Design the nut that clamps a valve's bonnet to its body and so closes a metal-to-metal gas seal. It is undone for service, with the valve still in its line. The datum is the upper face of the bonnet's flange.

- Flange: 22.2 mm diameter, 2.5 mm thick. Above it the bonnet has a 19.05 mm thread, over which the nut must pass.
- Body neck: stainless steel, 15/16-20 UNEF (23.81 mm), threaded from 3.5 to 14.2 mm below the datum. A body shoulder lies at 16.8 mm and must not be touched.
- Panel: rests on the nut's top, at most 5 mm above the datum; its hole is 19.6 mm.
- Line nuts: slide to 14.55 mm from the valve axis. Stay within 14.5 mm radius from 14 mm below the datum downwards.
- Tightening: 50 N m by spanner, about 10.5 kN of clamp, without grease.
- Indoors, -40 to 93 °C; 4,000 a year.

At 50 N m, this nut must pull a flange down with about 10.5 kN and still come undone later. Stainless on stainless can gall, and grease is ruled out, so the 316 nut is silvered. It is turned from 28.58 mm hexagon bar, whose flats take the spanner.

- **Lip:** 3.2 mm thick with a 19.3 mm bore, which clears the bonnet's thread. It bears on 94.5 mm² of flange: 10,500 / 94.5 = 111 MPa. Shear at the flange's edge is 10,500 / (π × 22.2 × 3.2) = 47 MPa.
- **Relief:** 24.2 mm across and 3 mm wide, so the threading tool can run out below the lip. It ends 0.5 mm above the neck, so no engagement is lost. The wall there is 2.2 mm at the flats.
- **Length:** 18.5 mm covers the whole neck thread and stops 1.5 mm above the body's shoulder, so the clamp always reaches the seal.
- **Ends:** both are turned to 28 mm. The lower one stays inside the 14.5 mm radius allowed beside the line nuts; the upper one gives the panel a flat round face.

The part in FreeCAD (millimetres):

```python
"""Bonnet nut, lip up. Z = 0 is its lower end; the brief's datum, the flange's upper face, is at Z = 15.3."""

import FreeCAD as App
import Part
from FreeCAD import Vector
from math import cos, radians, sin, tan

NECK_THREAD = 23.81
EDGE = 0.3
DRILL_POINT = 140
CROWN = 120  # the cone that breaks a hexagon's corners
UNION_AF = 28.58
UNION_CORNERS = 31.8
UNION_H = 18.5
UNION_COLLAR_D = 28
UNION_COLLAR_L = 2.2
UNION_BORE, UNION_LIP, UNION_RELIEF_D, UNION_RELIEF_W = 19.3, 3.2, 24.2, 3


def cone(large, small=0, angle=DRILL_POINT):
    """Height of a cone between two diameters."""
    return (large - small) / 2 / tan(radians(angle / 2))


def half_section(*points):
    """The face to revolve about Z, from (diameter, height) corners."""
    corners = [Vector(0, d / 2, z) for d, z in points]
    return Part.Face(Part.makePolygon(corners + corners[:1]))


corner = UNION_COLLAR_L + cone(UNION_CORNERS, UNION_COLLAR_D, CROWN)
radius = UNION_AF / 2 / cos(radians(30))
hexagon = Part.makePolygon(
    [Vector(radius * cos(radians(a)), radius * sin(radians(a)), 0) for a in range(0, 360, 60)]
    + [Vector(radius, 0, 0)]
)
prism = Part.Face(hexagon).extrude(Vector(0, 0, UNION_H))

# outside of one end, with its chamfer
end = [
    (UNION_COLLAR_D - 2 * EDGE, 0),
    (UNION_COLLAR_D, EDGE),
    (UNION_COLLAR_D, UNION_COLLAR_L),
    (UNION_CORNERS, corner),
]
# lip, relief and thread bore, from the top down
lip_z = UNION_H - UNION_LIP
relief_z = lip_z - UNION_RELIEF_W
bore = [
    (UNION_BORE, UNION_H),
    (UNION_BORE, lip_z),
    (UNION_RELIEF_D, lip_z),
    (UNION_RELIEF_D, relief_z),
    (NECK_THREAD, relief_z),
    (NECK_THREAD, 0),
]
section = half_section(*end, *[(d, UNION_H - z) for d, z in reversed(end)], *bore)
turned = section.revolve(Vector(0, 0, 0), Vector(0, 0, 1), 360)

result = prism.common(turned)
Part.show(result)
```
